This part carries a robot's head bearing above two shoulder motors. Datum: middle of the shoulder beam's top; x left, y back, z up, mm.
- Beam: M5 threads at (±30, −88), (±30, 75).
- Bearing housing: 45 spigot on the axis, seat at z 127, four M4 on a 54 circle.
- Pan motor, hung below the seat: M4 at (−30, −30), (−28, −57), (40, −20); 5 mm dowels at (−29, −43.5), (29.5, −24.5). M5 travel stops at (19, 31), (−35, −7).
- Front, y −72: screen M5 at x ±9, z 26 and 84; 24 cable hole, z 49; speakers at x ±72, z 58, each in a 46 hole with four M3 on a 42 square; chest M4 at x ±92, z 20 and 98.
- Rear, y 59: chest M4 at x ±38, z 22 and 100; a stop button enters at z 72.
- Shoulder motors reach within 21 of the middle, inside y ±22.
- Push: 50 N, 335 above the seat.
- 80 yearly.

The shoulder motors fill the sides, so the legs must stand in front and behind. That makes a portal, and one strip of 4.76 mm S235 with four bends gives it: two feet, two legs and the seat. The sheet is thick enough to tap M3, M4 and M5 directly.

The strip is 96 mm wide. A 50 N push on the head puts 16.8 N m into the seat, half to each side. Beside the 45 mm bore 51 mm of width remains, which sees about 44 MPa.

Speakers and chest posts lie further out, so the front leg widens to 200 mm. These wings are 93 mm high and start just above the foot's bend, so they stay flat. The rear leg has a 44 × 46 mm window for the stop button.

Bending moves holes a little. The bearing seat and the dowel holes, which set the gear mesh, are therefore bored and reamed after it. The M4 hole at (−28, −57) ends less than 3 mm from the front bend, which would pull it oval, so it too is drilled and tapped after bending.

CAD program (build123d, mm):

```python
"""Neck bridge. z counts from the floor: the brief's datum, the middle of the beam's top, lies at (0, 0, BEAM_TOP)."""

import math
from build123d import *

SUB = Mode.SUBTRACT
LEFT, RIGHT = SIDES = (1, -1)
FRONT, BACK = (-1, 1)
UP = (0, 0, 1)
AHEAD = (0, -1, 0)


def paired(*spots):
    """Each spot, then its mirror image across the centre line."""
    return [(s * x, y) for x, y in spots for s in SIDES]


def corners(dx, dy, x=0, y=0):
    """Four spots in a rectangle."""
    return [(x + i * dx / 2, y + j * dy / 2) for j in (-1, 1) for i in (1, -1)]


def polar(radius, angle):
    return radius * math.cos(math.radians(angle)), radius * math.sin(math.radians(angle))


THIN = 1.9
MEDIUM = 2.66
SHEET = 3.04
PLATE = 4.76
BEND_R = {THIN: 2, MEDIUM: 3, SHEET: 4, PLATE: 6}
CLEAR = {3: 3.4, 4: 4.5, 5: 5.5, 6: 6.6, 8: 9}
BEAM_TOP = 1088
SHOULDER_X = 163
SHOULDER_Z = 1177
DROOP = 15
CHEST_FRONT_SCREWS, CHEST_BACK_SCREWS = paired((92, 1108), (92, 1186)), paired((38, 1110), (38, 1188))
STOP_Z = 1160
SPEAKERS, SPEAKER_D, SPEAKER_PITCH = paired((72, 1146)), 46, 42
CHEEK_BACK = 36
NECK_SEAT, BRIDGE_FRONT, BRIDGE_BACK, BRIDGE_HALF, BRIDGE_FOOT = 1215, -72, 59, 48, 25
WING_HALF, WING_LOW, WING_TOP = 100, 1101, 1194
BRIDGE_SCREWS = paired((30, BRIDGE_FRONT - 16), (30, BRIDGE_BACK + 16))
SCREEN_FOOT_SCREWS = paired((9, 1114), (9, 1172))
SCREEN_CABLE_Z = 1137
SCREEN_CABLE_D = 24
HOUSING_D = 45
HOUSING_SCREWS = [polar(27, a) for a in range(45, 360, 90)]
FINGER_W = 10
FINGER_ANGLE = 215
BUFFER_R = 36
BUFFER_D = 11.5
OVERRUN = 4
NECK_PILLARS = ((30, -30), (57, -28), (20, 40))
NECK_DOWELS = ((43.5, -29), (24.5, 29.5))
DOWEL_D = 5
PIN_PRESS = 0.02
PAN_RANGE = (-45, 45)


def frame(origin, z_dir=UP, x_dir=None):
    return Plane(origin, x_dir=x_dir, z_dir=z_dir).location


def on_plan(spots, z, way=UP):
    return [frame((x, y, z), way, (1, 0, 0)) for x, y in spots]


def on_front(spots, y, way):
    return [frame((x, y, z), (0, way, 0), (1, 0, 0)) for x, z in spots]


def on_face(place, spots, z=0, flipped=False):
    return [place * Pos(x, y, z) * Rot(180 * flipped, 0, 0) for x, y in spots]


def shoulder_axis(side):
    c, s = polar(1, DROOP)
    return Vector(side * c, 0, -s)


def shoulder(side, out=0):
    """On the shoulder's axis, so far outside the seam between chest and arm: z outward, x down."""
    axis = shoulder_axis(side)
    return frame(Vector(side * SHOULDER_X, 0, SHOULDER_Z) + axis * out, axis, (side * axis.Z, 0, -abs(axis.X)))


def buffer_spots(middle, swing):
    half = (swing[1] - swing[0]) / 2 + OVERRUN + math.degrees(math.asin((FINGER_W + BUFFER_D) / 2 / BUFFER_R))
    return [polar(BUFFER_R, middle + way * half) for way in (-1, 1)]


CARTRIDGES = [shoulder(LEFT, -CHEEK_BACK), shoulder(RIGHT, -CHEEK_BACK), frame((0, 0, NECK_SEAT), UP, AHEAD)]
NECK_BUFFERS = buffer_spots(FINGER_ANGLE, PAN_RANGE)


def bent(points, t, radii=BEND_R):
    """The section of a bent sheet; the points run along one face, and the metal lies to their left."""
    path = [Vector(*p) for p in points]
    ways = [(b - a).normalized() for a, b in zip(path, path[1:])]
    lefts = [Vector(-w.Y, w.X) for w in ways]
    mitres = [lefts[0], *((a + b) / (1 + a.dot(b)) for a, b in zip(lefts, lefts[1:])), lefts[-1]]
    other = [p + m * t for p, m in zip(path, mitres)]
    with BuildSketch() as cut:
        with BuildLine():
            Polyline(*path, *reversed(other), close=True)
        make_face()
        for near, far, a, b in zip(path[1:], other[1:], ways, ways[1:]):
            outside, inside = (near, far) if a.cross(b).Z > 0 else (far, near)
            fillet(cut.vertices().sort_by_distance(outside)[0], radii[t] + t)
            fillet(cut.vertices().sort_by_distance(inside)[0], radii[t])
    return cut.sketch


def drill(places, d, depth=None):
    """Holes in the piece that is being built."""
    with Locations(*places):
        Hole(d / 2, depth)


SPEAKER_SCREWS = [spot for x, z in SPEAKERS for spot in corners(SPEAKER_PITCH, SPEAKER_PITCH, x, z)]

foot, front, back = BEAM_TOP + PLATE, BRIDGE_FRONT, BRIDGE_BACK
with BuildPart() as bridge:
    extrude(Plane.YZ * bent([(back + BRIDGE_FOOT, foot), (back, foot), (back, NECK_SEAT), (front, NECK_SEAT), (front, foot), (front - BRIDGE_FOOT, foot)], PLATE), BRIDGE_HALF, both=True)
    fillet([e for group in (0, -1) for e in bridge.edges().filter_by(Axis.Z).group_by(Axis.Y)[group]], 10)
    with BuildSketch(Plane.XZ.offset(-front)):
        with Locations((0, (WING_LOW + WING_TOP) / 2)):
            RectangleRounded(2 * WING_HALF, WING_TOP - WING_LOW, 8)
    extrude(amount=-PLATE)
    with BuildSketch(Plane.XZ.offset(-back)):
        with Locations((0, STOP_Z)):
            RectangleRounded(44, 46, 4)
    extrude(amount=PLATE, mode=SUB)
    drill([CARTRIDGES[2]], HOUSING_D, 2 * PLATE)
    drill(on_face(CARTRIDGES[2], NECK_DOWELS), DOWEL_D - PIN_PRESS, 2 * PLATE)
    drill(on_face(CARTRIDGES[2], [*HOUSING_SCREWS, *NECK_PILLARS]), 4, 2 * PLATE)
    drill(on_face(CARTRIDGES[2], NECK_BUFFERS), 5, 2 * PLATE)
    drill(on_plan(BRIDGE_SCREWS, foot), CLEAR[5], 2 * PLATE)
    for spots, d in ((SPEAKERS, SPEAKER_D), ([(0, SCREEN_CABLE_Z)], SCREEN_CABLE_D), (SCREEN_FOOT_SCREWS, 5), (CHEST_FRONT_SCREWS, 4), (SPEAKER_SCREWS, 3)):
        drill(on_front(spots, front, FRONT), d, 2 * PLATE)
    drill(on_front(CHEST_BACK_SCREWS, back, BACK), 4, 2 * PLATE)

result = bridge.part
```
